Four of these posts hold the battery deck of a small quadcopter above its frame.

- The two plates are parallel, and their facing sides are 20 mm apart.
- An M3 screw enters from below and reaches 8 mm into the post. Another enters from above and reaches 5.5 or 6 mm.
- Both plates have clearance holes of 3.2 mm.
- A soft side panel slides down over the post; its sleeve is bored to suit.
- The deck bears up to 68 N from the battery. Allow half of that on one post.
- The craft is light, so mass matters. It flies in dry, dusty air.
- 12,000 a year.

The length is given: 20 mm between the plates. The diameter follows from the thread. At 5 mm there is 1 mm of metal outside an M3 thread, and a round post lets a sleeve slide over it at any angle. With 34 N on the threaded section of 12.6 mm² the stress is under 3 MPa, so strength doesn't ask for more.

Aluminium 6061 is light and turns well from bar, and anodising protects it. The core hole of 2.5 mm is drilled right through, which leaves no blind end to trap chips and saves a little mass. Each end is tapped 9 mm deep. The longer screw reaches 8 mm, so it can't bottom before it clamps. The threads are equal, so the post fits either way up.

Chamfers of 0.2 mm take the burrs off the outer edges of the ends. The thread mouths are drawn sharp, and the tap raises a burr there: countersink both to 3.2 mm, which is as wide as the plates' holes and so costs no seat.

The part in build123d (millimetres):

```python
"""Standoff."""

from build123d import *

BAY_H = 20
M3 = 3
M3_CORE = 2.5
POST_D, POST_THREAD = 5, 9
ON_FLOOR = (Align.CENTER, Align.CENTER, Align.MIN)
d = POST_D
length = BAY_H

with BuildPart() as bar:
    Cylinder(d / 2, length, align=ON_FLOOR)
    chamfer(bar.edges().filter_by(GeomType.CIRCLE), 0.2)
    Hole(M3_CORE / 2)
    with Locations((0, 0, POST_THREAD / 2), (0, 0, length - POST_THREAD / 2)):
        Cylinder(M3 / 2, POST_THREAD, mode=Mode.SUBTRACT)

result = bar.part
```
